- A 22 kg control box hangs on a bar beside a machine's deck. A bracket at each end holds the bar, and this part goes between bracket and deck.
- The deck is 3 mm steel sheet.
- The bracket's foot is 6 mm thick, 52 mm long and 44 mm wide. Bracket and deck are both welded steel.
- The bar's axis is 37 mm above the deck.
- With the box at one end, that bracket gets about 485 N sideways, across its 44 mm width, and 175 N downward.
- Outdoors, on a machine that shakes in travel.
- Two for each machine, 240 a year.

The sideways load tips the bracket with 485 N × 37 mm = 18 N m. On its own foot that would pull at the thin deck along an edge only 44 mm away from the other.

The pad widens the stand to 56 mm, which cuts the edge force from 18 / 0.044 = 410 N to 18 / 0.056 = 320 N. It also puts a 4 mm plate where the 3 mm sheet would bend first.

It is a plain laser-cut rectangle, 64 × 56 × 4 mm, in S235 like its neighbours, so ordinary fillet welds join all three. Its 6 mm margin on each side of the foot holds the bracket's weld, and the pad's own edge carries a second weld to the deck. The corners have a 2 mm radius.

The part in CadQuery (millimetres):

```python
"""Bracket pad. The deck is z = 0. The bracket's face against the bar's end is x = 0, and its foot runs from there to x = 52, away from the bar."""

import cadquery as cq

SLIDE_PAD_T = 4

result = (
    cq.Workplane("XY")
    .box(64, 56, SLIDE_PAD_T, centered=(False, True, False))
    .edges("|Z")
    .fillet(2)
    .translate((2, 0, 0))
)
```
